- Turns the 13 mm upward stroke of a gripper's piston into equal outward travel of three jaws at 120°, and pulls them back.
- Heights from the gripper's base, jaws closed.
- Piston: flat seat at z 16 in a socket Ø20.06 × 2.5; M8 countersunk bolt from below, tip at z 31.2, sealed by an O-ring 9 × 2.
- Guide: bush bore 20, z 36.65 to 46.65; O-ring 19.8 × 2.4 at z 34.
- Room: floor z 47, cover z 74.5; central well Ø30, three pockets 15 wide to radius 32.
- Jaws: slots leaning 38° inward, outer face at radius 21.5 at z 55; 15.5 wide, 3.5 deep, mouth 6.5 between 4 mm lips that run 18.4 up the slope. The jaws go in with this part lifted 20.5, and it is then pressed down.
- Force: 3.0 kN up, 2.8 kN down; one jaw may take it all.
- 600 a year, greased.

Rod and cam are one piece of 16MnCr5, so no joint lies where an off-centre load bends the rod. It is turned, the three arms are milled, and the slanted heads are cut on a tilted indexer. After case hardening the rod is ground to 19.98 mm and the heads are ground true to it; an undercut at the rod's root lets the wheel run out.

The arms are 14 mm wide, for the 15 mm pockets. Each head is 3.35 mm thick, 0.15 mm less than its slot, on a 6 mm web.

If one jaw takes 2.8 kN, the head sees 2,827 / sin 38° = 4,590 N, half on each wing. With a 2.1 mm lever and 7.4 mm engaged, the wing root bends at about 350 MPa, which the hardened steel carries.

A V across each arm's underside leads the head in behind the lips when the cam is pressed down.

The model, in OpenSCAD:

```openscad
// Wedge cam. Cam and rod; z = 0 is the underside of the arms, and the first arm points along +x.

$fn = 96;
eps = 0.01;

JAWS = 3;
RAMP_ANGLE = 38;                    // from the axis
RAMP_COS = cos(RAMP_ANGLE);
RATIO = tan(RAMP_ANGLE);
LEAD_ANGLE = 30;                    // of the cones that lead a seal in
MOUTH = 1.1;                        // countersink of a tapped or reamed hole, in diameters
DRILL_POINT = 140;
SLOT_Z = 55;                        // underside of the jaws
RING_Z = 3.5;
WALL_TOP = 47;                      // floor of the cam's room
ROD_D = 20;
ROD_PLAY = 0.02;
RAMP_R = 21.5;                      // radius of the ramp at the jaws' underside
HOOK_T = 3.5;
HOOK_NECK = 6.5;
HOOK_PLAY = 0.15;                   // the slot stays as hardened; the air holds the head against one face of it
WEB_PLAY = 0.5;
CAM_D = 52;
CAM_H = 13.5;
ARM_W = 14;
ARM_FILLET = 18;
WEB_W = HOOK_NECK - WEB_PLAY;
CAM_GROOVE_W = 5.1;
CAM_Z = WALL_TOP + 0.5;
HEAD_LEAD = 1;
CATCH_ANGLE = 120;                  // a V across the underside of each arm, whose outer flank leads the head in behind the lips
CATCH_DEPTH = 1.2;
CATCH_W = 2 * CATCH_DEPTH * tan(CATCH_ANGLE / 2);
CATCH_R = RAMP_R + (SLOT_Z - CAM_Z) * RATIO - (HOOK_T - HOOK_PLAY / 2) / RAMP_COS + HEAD_LEAD - CATCH_W / 2;
RING_T = 2.5;
CAP_Z = RING_Z + RING_T;
CAP_T = 6.5;
DISH_DEPTH = 1.5;
PISTON_Z = CAP_Z + CAP_T - DISH_DEPTH;
ROD_SEAT = 5;
ROD_L = CAM_Z - PISTON_Z - ROD_SEAT;
ROD_LEAD = 0.6;                     // lead-in for bush and seal
UNDERCUT = 0.25;                    // run-out for the grinding wheel
UNDERCUT_R = 1;
BOLT_D = 8;
BOLT_PITCH = 1.25;
BOLT_CORE = 6.8;                    // tap drill
BOLT_THREAD_L = 16;
GASKET_D = 13;                      // in the rod's end
GASKET_GAP = 1.6;

rod = (ROD_D - ROD_PLAY) / 2;
root = rod - UNDERCUT + UNDERCUT_R;

// The length of a seal's lead-in cone that rises by step.
function lead(step) = step / tan(LEAD_ANGLE);

function point_length(d) = d / 2 / tan(DRILL_POINT / 2);

module each_arm() {
    for (k = [0 : JAWS - 1])
        rotate([0, 0, k * 360 / JAWS])
            children();
}

// Square to a ramp: x across it, y from its face toward the gripper's axis, z up its slope.
// floor_z is the height of the jaws' underside, where the ramp's radius is RAMP_R.
module ramp_plane(floor_z) {
    translate([RAMP_R, 0, floor_z])
        rotate([0, -RAMP_ANGLE, 0])
            rotate([0, 0, 90])
                children();
}

// The room of a blind hole below z = 0: countersink, tapped or reamed length, the drilled rest and its point.
module blind_hole(d, length, core, deep) {
    sink = d * (MOUTH - 1) / 2;
    rotate_extrude()
        polygon([
            [0, eps],
            [0, -deep - point_length(core)],
            [core / 2, -deep],
            [core / 2, -length],
            [d / 2, -length],
            [d / 2, -sink],
            [d / 2 + sink, 0],
            [d / 2 + sink, eps]
        ]);
}

module star() {
    intersection() {
        offset(r = -ARM_FILLET)
            offset(delta = ARM_FILLET)
                each_arm()
                    translate([0, -ARM_W / 2])
                        square([CAM_D, ARM_W]);
        circle(d = CAM_D);
    }
}

// On each arm a ramp, and behind it two grooves that leave a T-shaped head
module ramp_cut() {
    ramp_plane(SLOT_Z - CAM_Z)
        linear_extrude(height = CAM_D, center = true) {
            translate([-ARM_W, HOOK_PLAY / 2 - CAM_H])
                square([2 * ARM_W, CAM_H]);
            for (side = [-1, 1])
                translate([side * (WEB_W + ARM_W) / 2 - ARM_W / 2, HOOK_T - HOOK_PLAY / 2])
                    square([ARM_W, CAM_GROOVE_W]);
        }
}

// Lead-in under each head
module catch_cut() {
    translate([CATCH_R, 0, 0])
        rotate([90, 0, 0])
            linear_extrude(height = 2 * ARM_W, center = true)
                polygon([
                    [-CATCH_W / 2, -eps],
                    [CATCH_W / 2, -eps],
                    [CATCH_W / 2, 0],
                    [0, CATCH_DEPTH],
                    [-CATCH_W / 2, 0]
                ]);
}

// Rod, with an undercut at its root, and the gasket's room and the bolt's thread in its end
module cam_rod() {
    difference() {
        rotate_extrude()
            difference() {
                polygon([
                    [0, eps],
                    [0, GASKET_GAP - ROD_L],
                    [GASKET_D / 2, GASKET_GAP - ROD_L],
                    [GASKET_D / 2, -ROD_L],
                    [rod - ROD_LEAD, -ROD_L],
                    [rod, lead(ROD_LEAD) - ROD_L],
                    [rod, -UNDERCUT_R],
                    [root, -UNDERCUT_R],
                    [root, eps]
                ]);
                translate([root, -UNDERCUT_R])
                    circle(r = UNDERCUT_R);
            }
        translate([0, 0, GASKET_GAP - ROD_L])
            rotate([180, 0, 0])
                blind_hole(BOLT_D, BOLT_THREAD_L, BOLT_CORE, BOLT_THREAD_L + 2 * BOLT_PITCH);
    }
}

union() {
    difference() {
        linear_extrude(height = CAM_H)
            star();
        each_arm() {
            ramp_cut();
            catch_cut();
        }
    }
    cam_rod();
}
```
